- Anchors a steering link to the rear half of an articulated robot.
- Datum: the underside and the front face of a level square tube, 40 mm with a 2 mm wall and 4 mm outer corners.
- An upright M20 bolt, put in from below, holds the link's ball joint. Its axis is 25 mm in front of the tube.
- The ball's centre lies 40.5 mm below the tube. The ball and its spacer rings fill the first 20.5 mm above that centre.
- Nothing may be in the way above the bolt, where only a few millimetres are free for its tip.
- The link pushes or pulls with up to 12 kN, level, if the steering jams at full lock.
- Damp air with ammonia; 20 a year.

Between the rings and the tube's underside lie 20 mm, so a 20 mm plate welded under the tube fills the height. It also gives the M20 bolt one diameter of thread, and no nut is needed in the tight space above.

The pull acts 30.5 mm below the plate's middle, which gives 366 N·m. Across the bolt hole about 34 mm of the plate's width remain: 34 × 20² / 6 = 2,270 mm³, or 161 MPa, and about 180 MPa with the direct pull. Stainless 316 yields at about 220 MPa.

The outline is a 26 mm radius round the bolt, widening to 90 mm at the foot. That spreads the force along the thin tube and lengthens the weld. The foot ends 6 mm short of the tube's back, so that its weld lies on the flat and not on the rounded corner. The plate is laser-cut; the thread is drilled and tapped.

CAD program (build123d, mm):

```python
"""Link lug. The origin is the bolt's axis at the lug's underside; the tube's front face is at x = 25, its underside at z = 20."""

import math
from build123d import *

AXLE_X = 600
TUBE = 40
BEAM_X = 405  # from the wheel axle to the tube's middle
WAIST_X = AXLE_X - BEAM_X - TUBE / 2  # the tube's front face, from the robot's hinge
CRANK_T = 20
LINK_AT = (150, 220)


def polar(radius, degrees):
    return radius * math.cos(math.radians(degrees)), radius * math.sin(math.radians(degrees))


def tab(radius, length, width):
    """A round end about the origin that widens to a straight foot at x = length."""
    angle = math.degrees(math.atan2(width / 2, length) + math.acos(radius / math.hypot(length, width / 2)))
    x, y = polar(radius, angle)
    with BuildSketch() as outline:
        with BuildLine():
            ThreePointArc((x, y), (-radius, 0), (x, -y))
            Polyline((x, -y), (length, -width / 2), (length, width / 2), (x, y))
        make_face()
    return outline.sketch


with BuildPart() as lug:
    extrude(tab(26, WAIST_X + TUBE - 6 - LINK_AT[0], 90), amount=CRANK_T)
    Hole(20 / 2)

result = lug.part
```
